At the foot end of a tilting frame, two 22 mm square posts end 86 mm either side of the middle, and the hinge axis lies 32 mm below their ends. A bar is needed to join the posts and carry two welded hinge eyes, 10 mm thick, 22 mm wide and 11 mm in radius about that axis, centred 80.5 mm either side of the middle; their spacing sets the hinge's play. About 100 N comes down on each side. Two 4 mm air tubes pass down through it in grommets for 6 mm holes, 55 and 65 mm from the middle on one side and 4 mm off the centre line toward the knee. The device is carried by hand, so weight counts; ten a year.

Posts and eyes are only 5.5 mm out of line, so each side bends the bar with 100 × 0.0055 = 0.55 N m. In a bar 22 mm wide and 15 mm thick that is under 2 MPa, even where it is pocketed. The bar's real work is to tie the sides together and place the eyes.

I mill it from 6061-T6 flat bar, 194 mm long, to end flush with the posts' outer faces. Two seats 1 mm deep and 10.2 mm wide hold the eyes at their spacing while they are welded.

The middle carries little, so a pocket 92 mm long, 16 wide and 11 deep is cut from below. It saves about 42 g and leaves a 4 mm roof and 3 mm sides. It ends 6 mm short of the first tube hole, and 4 mm of metal stays between the two holes.

The part in CadQuery (millimetres):

```python
"""Cross bar. Two shallow seats in its underside hold the hinge eyes to their spacing in welding."""

import cadquery as cq

TUBE, TUBE_R = 22, 4
LUG_Y = 87
EYE_T = 10
EYE_SEAT = 1
EYE_SEAT_W = 10.2
BUSH_FLANGE = 1
HINGE_PLAY = 0.5
EYE_Y = LUG_Y - HINGE_PLAY - BUSH_FLANGE - EYE_T
SIDE_Y = 86
BAR_T = 15
BAR_POCKET_L, BAR_POCKET_W, BAR_POCKET_DEPTH = 76, 16, 11  # lightens the cross bar from below; the length is between the middles of its ends
FRAME_W = 2 * SIDE_Y + TUBE
WAY_D = 6
WAY_U = -4
HOSE_Y = (55, 65)
SIDES = (-1, 1)  # near, far

underside = cq.Workplane("XY", origin=(0, 0, -BAR_T))

seats = (
    underside
    .pushPoints([(side * (EYE_Y + EYE_T / 2), 0) for side in SIDES])
    .rect(EYE_SEAT_W, TUBE)
    .extrude(EYE_SEAT)
)
pocket = underside.slot2D(BAR_POCKET_L + BAR_POCKET_W, BAR_POCKET_W).extrude(BAR_POCKET_DEPTH)

bar = (
    underside
    .rect(FRAME_W, TUBE)
    .extrude(BAR_T)
    .edges("|Z")
    .fillet(TUBE_R)
    .cut(seats)
    .cut(pocket)
    .faces(">Z")
    .workplane(origin=(0, 0, 0))
    .pushPoints([(y, -WAY_U) for y in HOSE_Y])
    .hole(WAY_D)
)

result = bar
```
